In the head of a paint spray gun, this piece keeps two air streams apart and carries the ring that holds the air cap. Heights run forward from the gasket it rests on; angles are seen from the front. The gasket has two 5 mm openings, 11.7 mm from the axis: atomising air 25° right of straight down, horn air 25° left. A 3 mm dowel stands 3.5 mm out of it, 11 mm above the axis. A nozzle with a 10.5 mm shank passes through, and its 21 mm flange clamps the piece at 10 mm height. Atomising air must reach six 1.8 mm holes in that flange, 8.1 mm from the axis; horn air must come out beyond the flange's edge. The ring has an M34 x 1 internal thread, and air at 3 bar pulls on it with up to 250 N. 50,000 are needed a year.

Two air streams have to pass through one disc and leave on either side of a flange's edge. The disc is turned from C360 brass, 10 mm thick, with M34 x 1 on its rim and a 10.6 mm bore for the shank.

A groove in the front face, 13 to 19 mm across and 5.5 mm deep, lies under the flange's six holes. The lands on either side of it are faced in one cut, so the flange seals on both. The atomising air's 5.5 mm hole comes from the back and stops after 7.3 mm: deep enough to break into the groove's side, while the front face stays whole. The horn air's 4 mm hole goes right through at 12.5 mm radius, so it opens just at the flange's edge. A blind 3.1 mm hole takes the dowel. The holes are drilled in a jig.

The model, in FreeCAD:

```python
"""Baffle. Z runs forward from the gasket's back, so the piece lies from z = 3 to 13; Y is up."""

import FreeCAD as App
import Part
from FreeCAD import Vector
from math import cos, radians, sin, tan

M34_D, M34_RELIEF = 34, 32.7
PLAY = 0.05
HSS = 118


def point(d, angle=HSS):
    """The length of a drill's point."""
    return round(d / 2 * tan(radians(90 - angle / 2)), 6)


PORT_R, PORT_SPREAD, PORT_D, HORN_R, HORN_D = 11, 25, 5.5, 12.5, 4
CENTRE_WAY, FAN_WAY = (
    Vector(sin(radians(turn)), -cos(radians(turn)), 0) for turn in (PORT_SPREAD, -PORT_SPREAD)
)
DOWEL_AT = Vector(0, PORT_R, 0)
DOWEL_HOLE = (3.1, 3.6)
GASKET = 3
BAFFLE_FACE = 13
SHANK_D = 10.5
CHAMBER_D = 19
AIR_GROOVE = (3, 5.5)
BAFFLE_CHAMFER = 0.7
BAFFLE_BORE = SHANK_D + 2 * PLAY
BAFFLE_HOLES = [
    (CENTRE_WAY * PORT_R, PORT_D, 7.3),
    (FAN_WAY * HORN_R, HORN_D, 11),
    (DOWEL_AT, *DOWEL_HOLE),
]


def drill(at, d, depth, angle=HSS):
    """A drilled hole, forward from the gasket's front face."""
    shaft = Part.makeCylinder(d / 2, depth + 1, Vector(at.x, at.y, GASKET - 1))
    tip = Part.makeCone(d / 2, 0, point(d, angle), Vector(at.x, at.y, GASKET + depth))
    return shaft.fuse(tip)


width, depth = AIR_GROOVE
back = Part.makeCone(M34_RELIEF / 2, M34_D / 2, BAFFLE_CHAMFER, Vector(0, 0, GASKET))
rim = Part.makeCylinder(
    M34_D / 2,
    BAFFLE_FACE - GASKET - 2 * BAFFLE_CHAMFER,
    Vector(0, 0, GASKET + BAFFLE_CHAMFER),
)
front = Part.makeCone(
    M34_D / 2, M34_RELIEF / 2, BAFFLE_CHAMFER, Vector(0, 0, BAFFLE_FACE - BAFFLE_CHAMFER)
)
baffle = rim.multiFuse([back, front])

bore = Part.makeCylinder(BAFFLE_BORE / 2, BAFFLE_FACE - GASKET + 2, Vector(0, 0, GASKET - 1))
groove_floor = Vector(0, 0, BAFFLE_FACE - depth)
groove = Part.makeCylinder(CHAMBER_D / 2, depth + 1, groove_floor).cut(
    Part.makeCylinder(CHAMBER_D / 2 - width, depth + 1, groove_floor)
)
baffle = baffle.cut(bore).cut(groove)
for hole in BAFFLE_HOLES:
    baffle = baffle.cut(drill(*hole))

result = baffle
Part.show(result)
```
